The rod joins the crank of a small air pump to its rubber diaphragm. Heights are in mm from the crank pin's axis.
- Crank pin: brass, 4.44 mm across and 4.4 mm long, turning 0.6 mm off centre at 6,000 rpm. Grease is allowed.
- Diaphragm: its flat middle is an oval of 13 x 9 mm, 0.8 mm thick, with the long side square to the pin. The underside lies at height 9. Round its 3.4 mm hole, out to 6 mm across, the rubber is 1 mm thick and must be squeezed to 0.8 mm to seal.
- Clamp plate on top of the diaphragm: 1.4 mm thick, with a countersunk hole of 2.2 mm.
- Nothing guides the rod but pin and diaphragm, so it rocks as it works.
- The head moves in an oval opening of 19 x 15 mm.
- Load: 30 kPa on 163 mm², 4.9 N, pushing and pulling.
- 20,000 a year.

At 100 turns a second the rod should be light and must slide well on brass. Greased acetal does that without a separate bearing. The eye is reamed to 4.5 mm, which gives 0.06 mm of play, and is 3 mm wide. The peak pressure on the pin is 4.9 N / (4.44 x 3 mm²) = 0.37 MPa; wear is to be tested.

The head is an oval of 13 x 9 mm that backs the whole flat of the diaphragm. It is 1.8 mm thick at the neck and thins to 1.1 mm at its ends, where there is little bending. In the opening it has 3 mm all round for the rocking, about 4° each way.

A 3.4 mm spigot stands 0.8 mm above the head, through the diaphragm's hole. The clamp plate stops on it, so the rubber is always squeezed from 1 to 0.8 mm, however hard the screw is driven.

The screw, 2 x 6 mm, reaches 4.6 mm into a 1.6 mm pilot hole. The 4 mm neck leaves 1.2 mm of wall round that hole.

The model, in FreeCAD:

```python
"""Connecting rod."""

import FreeCAD as App
import Part
from FreeCAD import Vector

PISTON = (13, 9)
EYE_D = 4.5
ROD_L = 9.4


def turned(*points):
    """A body of revolution about z, from (radius, z) corners."""
    corners = [Vector(r, 0, z) for r, z in points]
    profile = Part.Face(Part.makePolygon(corners + corners[:1]))
    return profile.revolve(Vector(0, 0, 0), Vector(0, 0, 1), 360)


def slot(length, width, z):
    """A slot face at height z, from its overall length and width."""
    r = width / 2
    x = length / 2 - r
    edges = [
        Part.LineSegment(Vector(-x, -r, z), Vector(x, -r, z)).toShape(),
        Part.Arc(Vector(x, -r, z), Vector(x + r, 0, z), Vector(x, r, z)).toShape(),
        Part.LineSegment(Vector(x, r, z), Vector(-x, r, z)).toShape(),
        Part.Arc(Vector(-x, r, z), Vector(-x - r, 0, z), Vector(-x, -r, z)).toShape(),
    ]
    return Part.Face(Part.Wire(edges))


eye = EYE_D

neck = EYE_D / 2 + 0.6

# Eye along y, turned so that its seam lies under the neck
boss = Part.makeCylinder(EYE_D / 2 + 1.5, 3, Vector(0, 0, -1.5))
boss = boss.rotated(Vector(0, 0, 0), Vector(1, 1, 1), 240)

shank = Part.makeCylinder(2, ROD_L - neck - 0.5, Vector(0, 0, neck))
tip = Part.makeCylinder(1.7, 0.9, Vector(0, 0, ROD_L - 0.5))

piston = slot(*PISTON, ROD_L - 0.4).extrude(Vector(0, 0, -1.8))
piston = piston.cut(turned((2, ROD_L - 2.2), (8, ROD_L - 2.2), (8, ROD_L - 1.3)))

rod = boss.multiFuse([shank, piston, tip]).removeSplitter()
rod = rod.cut(Part.makeCylinder(eye / 2, 10, Vector(0, -5, 0), Vector(0, 1, 0)))  # reamed and greased
rod = rod.cut(Part.makeCylinder(0.8, 5.6, Vector(0, 0, ROD_L + 0.4 - 5.6)))

result = rod
Part.show(result)
```
